The middle body of an 80 mm square servo motor joins two end shields 58 mm apart and holds the stator, a steel stack 75.08 mm across with a groove 2.1 wide and 1 deep along its top; 20,000 bodies are needed a year. From the front joint, the stack lies at 14 to 41 mm, and the shields enter with sealed spigots 74.96 mm (front) and 72.96 mm (rear) across, each 4.5 long. Four M4 tie screws run through at radius 41.5, the first 58° from horizontal, and four M6 cap screws with 10 mm heads must be reached from behind at radius 45 and 45°. On top, 40 mm above the axis, sits a cable outlet with M2.5 screws 15 mm apart at 43.5 mm and a rubber wire way 14.9 x 5.9 centred at 47.7 mm. The stator reacts 3.82 N m, and the body may reach 95 °C.

The section is constant, so I extrude it in 6063-T6, saw it and bore it in one chucking. A cross with lobes 51 mm wide leaves the corners free for the M6 screws: the chamfered roots pass 5.75 mm from their centres, against a head radius of 5. The tie holes, 4.5 mm, fit in the lobes with 1.3 mm of wall at the side.

The bore is 75 mm for 41 mm, then 73, which gives the stack a 1 mm shoulder. The wall is 2.5 mm at the flats and 1.7 at the roots. The 0.08 mm shrink strains the metal by 0.08 / 75 on average, or 74 N/mm². The hoop force is the same all round, though, and the ring stretches like an even wall of about 3.6 mm, so the 1.74 mm roots carry about 74 x 3.6 / 1.74 = 153 N/mm² if the stack does not give; 6063-T6 yields at 170. Aluminium outgrows steel, and at 95 °C only about 0.01 mm of that grip is left, so a 2 mm hole at 39 mm takes a pin into the stack's groove; it carries 3.82 / 0.0375 = 102 N.

A 15 x 6 slot passes the wires. Both mouths are chamfered to lead the O-rings in.

The model, in CadQuery:

```python
"""Housing, built from the front joint at z = 0 toward the rear, with y up.

A size that ends in _AT is counted from the motor's mounting face, 11 mm ahead of that joint.
"""

from math import hypot
import cadquery as cq

FRAME = 80
CLEAR = {2: 2.4, 2.5: 2.9, 3: 3.4, 4: 4.5}
CROSS_W, CROSS_EDGE_R, CROSS_ROOT, CROSS_ROOT_R = 51, 3.5, 4.5, 4
HOUSING_AT = 11
REAR_AT = 69
HOUSING_L = REAR_AT - HOUSING_AT
TIE_R = 41.5
TIE_ANGLE = 58
REAR_BORE_D = 73
WIRE_SLOT, WIRE_SLOT_AT = (15, 6), 58.7
STACK_L = 27
STACK_AT = 25
STATOR_D = 75
STATOR_PIN = (2, 4)
STATOR_PIN_AT = 50
POWER_AT = 54.5
POWER_SCREWS = [(-7.5, 0), (7.5, 0)]

HOUSING_SEAT = cq.Plane(origin=(0, FRAME / 2, POWER_AT - HOUSING_AT), xDir=(-1, 0, 0), normal=(0, 1, 0))

CORNER = [(FRAME / 2, CROSS_W / 2), (CROSS_W / 2 + CROSS_ROOT, CROSS_W / 2),
          (CROSS_W / 2, CROSS_W / 2 + CROSS_ROOT), (CROSS_W / 2, FRAME / 2)]
CROSS = [*CORNER, *[(-y, x) for x, y in CORNER], *[(-x, -y) for x, y in CORNER], *[(y, -x) for x, y in CORNER]]
STATOR_STOP_Z = STACK_AT + STACK_L - HOUSING_AT
HOUSING_BORE = [(STATOR_D / 2 + 0.4, 0), (STATOR_D / 2, 0.9), (STATOR_D / 2, STATOR_STOP_Z), (REAR_BORE_D / 2, STATOR_STOP_Z)]
HOUSING_MOUTH = [(REAR_BORE_D / 2 + 0.4, HOUSING_L), (REAR_BORE_D / 2, HOUSING_L - 0.9)]

bore = (
    cq.Workplane("XZ")
    .polyline([(0, 0), *HOUSING_BORE, *HOUSING_MOUTH[::-1], (0, HOUSING_L)])
    .close()
    .revolve(360, (0, 0), (0, 1))
)

# wire slot, two M2.5 threads and the stator pin's hole under the outlet
outlet = (
    cq.Workplane(HOUSING_SEAT)
    .pushPoints([(0, WIRE_SLOT_AT - POWER_AT)])
    .slot2D(*WIRE_SLOT)
    .pushPoints(POWER_SCREWS)
    .circle(2.5 / 2)
    .pushPoints([(0, STATOR_PIN_AT - POWER_AT)])
    .circle(STATOR_PIN[0] / 2)
    .extrude(-6)
)

# the root corners are the upright edges nearest the axis
root_r = hypot(CROSS_W / 2 + CROSS_ROOT, CROSS_W / 2)

housing = (
    cq.Workplane("XY")
    .polyline(CROSS)
    .close()
    .extrude(HOUSING_L)
    .faces("<X or >X or <Y or >Y")
    .edges("|Z")
    .fillet(CROSS_EDGE_R)
    .edges("|Z")
    .filter(lambda e: hypot(e.Center().x, e.Center().y) < root_r + 0.1)
    .fillet(CROSS_ROOT_R)
    .cut(bore)
    .faces(">Z")
    .workplane(origin=(0, 0, 0))
    .polarArray(TIE_R, TIE_ANGLE, 360, 4)
    .hole(CLEAR[4])
    .cut(outlet)
)

result = housing
```
